Please draw the rear wall of the frame that carries a transfer switch's drive. A front wall stands 34 away, and the spindle runs in both. Positions are x, y from the spindle's axis:

- spindle bush, 8 outside: 0, 0
- four pillars: -15.5 and 41.5, ±54; three stop posts: -11.3, ±38.57 and 36, 0. All have spigots of 5.95, 1.8 long; screws from behind draw the pillars' shoulders against the plate
- two rivet shanks of 4: 4, ±30.15
- solenoid tenons 3 x 20 at -59, ±39.5 and 10 x 3 at -30, ±21.5; bending shifts them up to 0.4 lengthwise
- spring-seat tenons 10 x 2: 0, ±50
- a spring 3.8 across, 10 long, lying along x and half sunk in the plate: 36, -23

The post at 36, 0 is struck close to this plate, which puts about 1.4 kN on its spigot. The base leaves x -68 to 49, y ±59.9. Indoors, dry. 3,000 a year.

This plate places everything in the drive, so accurate holes matter more than its outline. It is a flat blank, 111 x 119, laser cut from 2 mm DC01 and zinc plated. A press tool for it would not pay at 3,000 a year.

The seats for bush, pillars and stop posts are reamed in one jig after cutting, because they decide whether the spindle runs true between both walls. The spigot seats are 6.0, which leaves 0.05 of play. At 2 mm the plate is 0.2 thicker than the spigots are long, so the screws clamp the plate and not the spigots' ends.

A blow of 1.4 kN bears on about 6 x 1.5 mm of spigot: 1,400 / 9 = 156 N/mm², which mild steel carries.

The solenoids' slots have 0.15 of play across the tenon and 0.8 along it. They locate by thickness only and absorb the bending error. The small spring has a window 10 long, so its ends bear on the plate.

The part in OpenSCAD (millimetres):

```openscad
// Rear frame plate.

$fn = 96;

BOTH = [1, -1];
FRAME_T = 2;
FRAME_LEFT = -64;
FRAME_RIGHT = 47;
FRAME_HALF = 59.5;
PILLARS = [for (x = [-15.5, 41.5], s = [-1, 1]) [x, s * 54]];
PILLAR_SEAT = 6;
REAR_JOURNAL = 6;
BUSH_WALL = 1;
LINK_HALF = 28;
LINK_PLAY = 0.15;
ANCHOR_X = 36;
ANCHOR_SPRING_OUTER = 3.8;
ANCHOR_SPRING_FITTED_LENGTH = 10;  // 1.3 N either way
ANCHOR_SPRING_Y = -23;
GUIDE_D = 4;
GUIDE_HOLE = 4.1;
LINK_GUIDES = [for (s = BOTH) [4, s * (LINK_HALF + GUIDE_D / 2 + LINK_PLAY)]];
MODULE = 0.8;
TEETH = 20;
PINION_R = MODULE * TEETH / 2;
STEP = PINION_R * PI / 2;  // the plunger's travel for 90 degrees
ROLLER_Y = 13;
PUSHER_HEAD = 9;
SNAP_SPRING_FITTED_LENGTH = 27;  // 49 N, 69 N at dead centre; the pair gives 0.73 to 1.0 N m
SPRING_SEAT_Y = ROLLER_Y + PUSHER_HEAD + SNAP_SPRING_FITTED_LENGTH;
TENON = 10;
COIL_X = -38;
YOKE_Y = 20;
YOKE_L = 39;
YOKE_T = 3;
YOKE_BACK = -22.5;
// each of the yoke's tenons locates across its thickness only; the end play takes the bend's error
YOKE_TENON_X = 8;
MORTISE_PLAY = 0.15;
MORTISE_END_PLAY = 0.8;
RACK_L = 34;
BUFFER_D = 18;
STOP_POSTS = [for (s = BOTH) [-11.3, s * (RACK_L / 2 + STEP + BUFFER_D / 2)]];
POSTS = concat(STOP_POSTS, [[ANCHOR_X, 0]]);

// A rectangle between its edges, with rounded corners.
module rect(x0, x1, y0, y1, r) {
    offset(r = r) offset(delta = -r)
        translate([x0, y0]) square([x1 - x0, y1 - y0]);
}

module rects(w, h, centres = [[0, 0]]) {
    for (c = centres) translate(c) square([w, h], center = true);
}

module discs(d, centres = [[0, 0]]) {
    for (c = centres) translate(c) circle(d = d);
}

// Outline and mortises, alike in both frame plates
module frame_blank() {
    difference() {
        rect(FRAME_LEFT, FRAME_RIGHT, -FRAME_HALF, FRAME_HALF, 3);
        rects(YOKE_T + MORTISE_PLAY, 2 * TENON + MORTISE_END_PLAY,
              [for (s = BOTH) [COIL_X + YOKE_BACK + YOKE_T / 2, s * (YOKE_Y + YOKE_L / 2)]]);
        rects(TENON + MORTISE_END_PLAY, YOKE_T + MORTISE_PLAY,
              [for (s = BOTH) [COIL_X + YOKE_TENON_X, s * (YOKE_Y + YOKE_T / 2)]]);
        rects(TENON + MORTISE_PLAY, FRAME_T + MORTISE_PLAY,
              [for (s = BOTH) [0, s * (SPRING_SEAT_Y + FRAME_T / 2)]]);
    }
}

linear_extrude(FRAME_T)
    difference() {
        frame_blank();
        discs(REAR_JOURNAL + 2 * BUSH_WALL);
        discs(PILLAR_SEAT, concat(PILLARS, POSTS));
        discs(GUIDE_HOLE, LINK_GUIDES);
        rects(ANCHOR_SPRING_FITTED_LENGTH, ANCHOR_SPRING_OUTER + 0.3, [[ANCHOR_X, ANCHOR_SPRING_Y]]);
    }
```
